We need 200 a year of a piece that fixes a pneumatic wheel to a rover's front axle. Distances run outward from the axle's shoulder (mm).

- Axle: 9.97 diameter, 17 long from the shoulder, with two flats 90 degrees apart. The flats are 1 deep, 6 long and centred at 5.5.
- Wheel: its flat inner face stands at 17.5. The web is 6 thick, with a 14 bore and four 4.5 holes on a 15 radius. M4 screws come through it from outside and reach 6 past the inner face.
- Four M4 nuts, 8.1 over corners, sit on that same face on a 26 radius.
- The wheel must run true and come off without disturbing the fit on the axle.
- Loads: 162 N knock at 20.5; 2.5 N m torque both ways.
- Dry use.

Running true decides the order of work: flange face, pilot and 10 mm bore are cut in one chucking, after the boss has been turned from the other end. 6061-T6 bar suits this and takes the threads.

The pilot is 13.92 mm in diameter and 5.5 mm long, so it centres the wheel and stays inside its 6 mm web. The flange is 40 mm across. The rim nuts reach in to a radius of 22 mm, which leaves them 2 mm. Its 6 mm thickness gives the four wheel screws one and a half diameters of thread.

The 22 mm boss leaves 6 mm of wall for two M4 set screws, 5.5 mm from the end and square to each other. They bear on the axle's flats and stay put when the wheel comes off. Black anodising finishes it.

CAD program (CadQuery, mm):

```python
"""Front hub."""

import cadquery as cq

CHAMFER, FINE_CHAMFER = 0.5, 0.3
FRONT_HUB_X = 109
FRONT_BORE = 10
SET_ANGLES = (-30, -120)
FRONT_BOSS_D, FRONT_FLANGE_D, FRONT_FLANGE_T, FRONT_PILOT_L, FRONT_SET_Z = 22, 40, 6, 5.5, 5.5
PILOT_PLAY = 0.08
TYRE_X = 129.5
WEB_T = 3
RIM_BORE = 14
WHEEL_SCREW_R = 15
RIM_BOLTS = 4
FRONT_FACE = TYRE_X - WEB_T - FRONT_HUB_X


def step(diameter, z, way):
    """A chamfered corner of a turned outline, whose diameter lies toward way along z."""
    return [(diameter / 2 - CHAMFER, z), (diameter / 2, z + way * CHAMFER)]


def hub_bore(diameter, length):
    return [(diameter / 2 + FINE_CHAMFER, length), (diameter / 2, length - FINE_CHAMFER), (diameter / 2, FINE_CHAMFER), (diameter / 2 + FINE_CHAMFER, 0)]


FRONT_HUB_L = FRONT_FACE + FRONT_PILOT_L
FRONT_BACK = FRONT_FACE - FRONT_FLANGE_T
FRONT_HUB_IN = [*step(FRONT_BOSS_D, 0, 1), (FRONT_BOSS_D / 2, FRONT_BACK), *step(FRONT_FLANGE_D, FRONT_BACK, 1)]
FRONT_HUB_OUT = [*step(RIM_BORE - PILOT_PLAY, FRONT_HUB_L, -1), ((RIM_BORE - PILOT_PLAY) / 2, FRONT_FACE), *step(FRONT_FLANGE_D, FRONT_FACE, -1)]

hub = (
    cq.Workplane("XZ")
    .polyline([*FRONT_HUB_IN, *reversed(FRONT_HUB_OUT), *hub_bore(FRONT_BORE, FRONT_HUB_L)])
    .close()
    .revolve(360, (0, 0), (0, 1))
)

wheel_screws = (
    cq.Workplane("XY", origin=(0, 0, FRONT_FACE))
    .polarArray(WHEEL_SCREW_R, 0, 360, RIM_BOLTS)
    .circle(4 / 2)
    .extrude(-FRONT_FLANGE_T)
)
hub = hub.cut(wheel_screws)

set_screw = cq.Workplane("YZ", origin=(0, 0, FRONT_SET_Z)).circle(4 / 2).extrude(FRONT_BOSS_D / 2)
for angle in SET_ANGLES:
    hub = hub.cut(set_screw.rotate((0, 0, 0), (0, 0, 1), angle))

result = hub
```
